- Four of these hold a hydraulic cylinder together: cap, barrel, head and a retainer plate.
- Datum: the cap's inner face. Here the cap has M12 threads, 26 mm deep. The outer face of the retainer is 325 mm away and takes a 10.8 mm high M12 nut.
- The rods stand on a 72 mm square round the cylinder's axis. They pass a barrel 78 mm in diameter and go through 13 mm holes in head and retainer.
- Pressure of up to 70 bar on a 63 mm bore pulls each with 5.5 kN, over and over as the machine rides.
- The rods go into the cap with thread lock. The nuts are tightened to 35 N·m, and the barrel's ends must never part.
- 2,880 a year.

The rod must be tight enough that pressure never unloads the barrel. At 35 N·m an M12 nut pulls about 35 / (0.2 × 0.012) = 14.6 kN, well over the 5.5 kN from the oil, so the load in the rod varies little.

The weakest sections are the two thread reliefs, 9.6 mm in diameter and 3 mm wide, just below the thread's root. There the preload gives 14,600 / 72 = 202 MPa. About half the torque twists the rod during tightening, which adds 101 MPa of shear: √(202² + 3 × 101²) = 267 MPa together. Mild steel yields at 235 MPa, so the rod is 42CrMo4.

Its length of 360 mm adds up from 20 mm in the cap, 325 mm of grip and 15 mm for the nut, which leaves 4 mm showing. Nothing on the rod stops it at 20 mm: it could run in 25 mm, up to its shank, and leave only 10 mm for the nut. So it is turned in until 15 mm stands over the retainer, and the thread lock sets before the nut is tightened. Both ends are threaded over 22 mm, so either end can go in first. The shank stays at 12 mm bar size. The rod is turned, threaded and blackened.

The model, in CadQuery:

```python
"""Tie rod, along z from its end in the cap; the cap's inner face lies at z = 20."""

import cadquery as cq

M12_D = 12
BARREL_L = 260
HEAD_H = 55
RETAINER_T = 10
TIE_IN = 20
TIE_OUT = 15
TIE_THREAD = 22
TIE_L = TIE_IN + BARREL_L + HEAD_H + RETAINER_T + TIE_OUT
TIE_RELIEF_D, TIE_RELIEF_W = 9.6, 3

TIE_RELIEFS = (TIE_THREAD, TIE_L - TIE_THREAD - TIE_RELIEF_W)


def groove_ring(z, width, d, to_d):
    return cq.Workplane("XY", origin=(0, 0, z)).circle(to_d / 2).circle(d / 2).extrude(width)


part = cq.Workplane("XY").circle(M12_D / 2).extrude(TIE_L).faces("<Z or >Z").chamfer(1.2)
for relief_z in TIE_RELIEFS:
    part = part.cut(groove_ring(relief_z, TIE_RELIEF_W, TIE_RELIEF_D, M12_D + 1))

result = part
```
